A warning lamp hangs under a level steel plate at the top of the truck's mast. Its tilt is set once, at about 10°, and must then stay put through years of dock plates. The part wanted is the hanger between plate and lamp.

The plate is 5 mm thick and flat, with threads allowed; take its underside as zero. The lamp weighs 0.52 kg. It has a lug 40 mm wide with a cross hole of 6.6, and the lug's end is rounded to a radius of 10 about that hole. The lamp's centre lies up to 66 mm from the hole, so a shock of 5 g turns it with 1.7 N m. A fitter must be able to reset the tilt with hand tools. One per truck, 200 a year.

A clamped joint holds any angle, so I make a U that squeezes the lug. One M6 bolt through both legs does the clamping and is also the pivot.

The U is bent from 3 mm S235 with an inside width of 40.6 ± 0.3, measured before coating. Sheet of that thickness is stiff enough for the lamp, yet its legs still give when the bolt is tightened, so the force reaches the lug and doesn't stay in the bends. With an inside width of only 40 the lug wouldn't go in: two coats of powder, about 0.08 each, would leave 39.84 between the legs for a lug of 40. As it is, they leave 40.14 at the narrowest and 40.74 at the widest, and the bolt closes that play.

The bolt's hole is 20 mm below the plate. With the lug's radius of 10 and the sheet's 3, that leaves 7 mm above the lug for tilting, and just over 4 under the plate screws, whose button heads are 2.75 high. The legs end 31 mm down and taper from 34 to 20 mm wide, with rounded corners.

Two M5 screws, 16 apart, hold the yoke to the plate, so it can't swivel as it would on one. It is laser-cut, bent, tumbled and powder-coated.

CAD program (OpenSCAD, mm):

```openscad
// Spot yoke.
// It hangs from z = 0; a bolt along x squeezes its legs onto the lamp's lug.

$fn = 96;

// ISO 273 medium
CLEAR_M5 = 5.5;
CLEAR_M6 = 6.6;

YOKE_T = 3;
YOKE_GAP = 40.6;  // the gap is measured before coating, and takes a lug of 40
YOKE_W = 34;
YOKE_DROP = 20;
YOKE_SCREWS = 16;
SIDES = [-1, 1];

half = YOKE_GAP / 2 + YOKE_T;
long = YOKE_DROP + 11;
eps = 0.01;

// An upright outline from bottom to top, with its two upper corners rounded.
module arch(half_width, bottom, top, radius) {
    hull() {
        for (s = SIDES)
            translate([s * (half_width - radius), top - radius])
                circle(radius);
        translate([-half_width, bottom])
            square([2 * half_width, top - radius - bottom]);
    }
}

// The section of the bent sheet, in x and z.
module folded() {
    difference() {
        arch(half, -long, 0, 2 * YOKE_T);
        arch(half - YOKE_T, -long - eps, -YOKE_T, YOKE_T);
    }
}

// The outline of the legs, in y and z: they taper to a rounded foot.
module leg_outline() {
    foot = 10;
    shoulder = -14;
    radius = 7;
    turn = atan2(shoulder + long, YOKE_W / 2 - foot);
    hull() {
        for (s = SIDES)
            translate([s * (foot - radius * tan(turn / 2)), radius - long])
                circle(radius);
        translate([-YOKE_W / 2, shoulder])
            square([YOKE_W, -shoulder]);
    }
}

module spot_yoke() {
    difference() {
        intersection() {
            rotate([90, 0, 0])
                linear_extrude(YOKE_W + 2 * eps, center = true)
                    folded();
            rotate([90, 0, 90])
                linear_extrude(2 * half + 2 * eps, center = true)
                    leg_outline();
        }
        translate([0, 0, -YOKE_DROP])
            rotate([0, 90, 0])
                cylinder(d = CLEAR_M6, h = 2 * half + 2 * eps, center = true);
        for (s = SIDES)
            translate([0, s * YOKE_SCREWS / 2, -YOKE_T - eps])
                cylinder(d = CLEAR_M5, h = YOKE_T + 2 * eps);
    }
}

spot_yoke();
```
